This part closes the bottom of a welded cooler door. Measure x from the door's centre, y forward from the rack's face, z up from the door's underside.

- Side sheets' inner faces: x ±335.2 as far as y 189.6, chamfer to ±279.7 at y 234.2, in to ±208.7, then forward. Inside bend radii are up to 3.5.
- A foam strip 14 wide, facing the rack, needs a backing at y 143.5, centred at z 17.
- A condensate tray stands on the cap: M6 studs at x ±120, y 169; a 12 mm drain pipe at x -280, y 169.
- The front cover, its face at y 345, locates on two 6 mm pins at x ±80, y 315.
- A castor bracket, 62 long, pushes up at x 232 with as much as 410 N at y 148 and 470 N at y 233.

Indoors, occasionally damp. 600 a year.

I use 1.5 mm DC01, laser-cut, with a single bend, welded between the side sheets and powder-coated with them. The plan follows their inner faces, and its corners are rounded to 4 to stay out of their bends.

The rear edge folds up into a flange 28 high with its outer face at y 143.5. The foam covers z 10 to 24, so it lies wholly on the flat. The same flange stiffens the rear edge where the castor pushes, about 4 from the flange's middle plane; the front push lies beside the welded side sheet.

At the front the plate ends at y 285.5, except for a ledge 220 wide that runs on to y 328. It carries the two cover pins and stays hidden behind the cover.

The stud holes are 7.5, so a welded tray still drops in. The drain hole is 18, which leaves 3 all round the pipe. Long cut edges are brushed.

The part in CadQuery (millimetres):

```python
"""Bottom cap. The rack's face is y = 0 and the front lies toward -y, so the brief's y values are negative here."""

import math

import cadquery as cq

T, FOLD_R = 1.5, 3
FACE_Y = -145
SEAL_Y = FACE_Y + T
FLANK_X = 336
FLANK_Y = -190
FRONT_X = 280
FRONT_Y = -235
WALL_X = 209.5
BULGE = [(FLANK_X, FLANK_Y), (FRONT_X, FRONT_Y), (WALL_X, FRONT_Y)]
NOSE_W, NOSE_Y, CAP_LIP = 220, -328, 28  # the caps' ledge under the cover
COVER_RETURN_Y = -286.5
COVER_PEGS = [(-80, -315), (80, -315)]
PEG_D = 6
TRAY_T = 2
TRAY_FRONT = -192
TRAY_STEP = FACE_Y - TRAY_T / 2
SUMP_Y = (TRAY_FRONT + TRAY_STEP) / 2
TRAY_STUDS = [(-120, SUMP_Y), (120, SUMP_Y)]
STUB_AT = (-280, SUMP_Y)
STUB_D = 12
EDGE_BREAK = 0.25  # brushed onto the cut edges of the long sheets that a hand meets
CLEAR = {5: 6, 6: 7.5, 8: 10, 10: 10.2}


def both(points):
    """A right-hand outline and its mirror image."""
    return [*points, *[(-x, y) for x, y in reversed(points)]]


def flange(height):
    """The flange along the back edge of the plate, with its bend."""
    c = math.sqrt(0.5)
    return (
        cq.Workplane("YZ", origin=(T / 2 - FLANK_X, SEAL_Y - 2 * T, 0))
        .moveTo(0, 0)
        .threePointArc((2 * T * c, 2 * T * (1 - c)), (2 * T, 2 * T))
        .lineTo(2 * T, height)
        .lineTo(T, height)
        .lineTo(T, 2 * T)
        .threePointArc((T * c, 2 * T - T * c), (0, T))
        .close()
        .extrude(2 * FLANK_X - T)
    )


def broken(sheet, t, edge):
    """Breaks both sides of a sheet's cut edges, but for its round holes."""
    def across(line):
        return abs(line.Length() - t) < 0.001

    return (
        sheet.faces()
        .filter(lambda face: len(face.Edges()) > 3 and any(map(across, face.Edges())))
        .edges()
        .filter(lambda line: not across(line))
        .chamfer(edge)
    )


def deck(front):
    """The plate of the door's inside, from the bend of a flange in the gasket's plane to y = front."""
    outline = both([(FLANK_X, SEAL_Y - 1.5 * T), *BULGE, (WALL_X, front - T / 2)])[::-1]
    return (
        cq.Workplane("XY")
        .polyline(outline)
        .close()
        .offset2D(-T / 2, "intersection")
        .extrude(T)
        .edges("|Z")
        .filter(lambda e: FRONT_Y < e.Center().y < FLANK_Y + T)
        .fillet(FOLD_R + 1)
    )


nose = (
    cq.Workplane("XY")
    .box(NOSE_W, 60, T, centered=(True, False, False))
    .edges("|Z")
    .fillet(8)
    .translate((0, NOSE_Y, 0))
)

piece = (
    deck(COVER_RETURN_Y + 1)
    .union(nose)
    .union(flange(CAP_LIP))
    .copyWorkplane(cq.Workplane("XY"))
    .pushPoints(COVER_PEGS)
    .circle(PEG_D / 2)
    .cutBlind(T)
    .pushPoints(TRAY_STUDS)
    .circle(CLEAR[6] / 2)
    .cutBlind(T)
    .pushPoints([STUB_AT])
    .circle((STUB_D + 6) / 2)
    .cutBlind(T)
)

result = broken(piece, T, EDGE_BREAK)
```
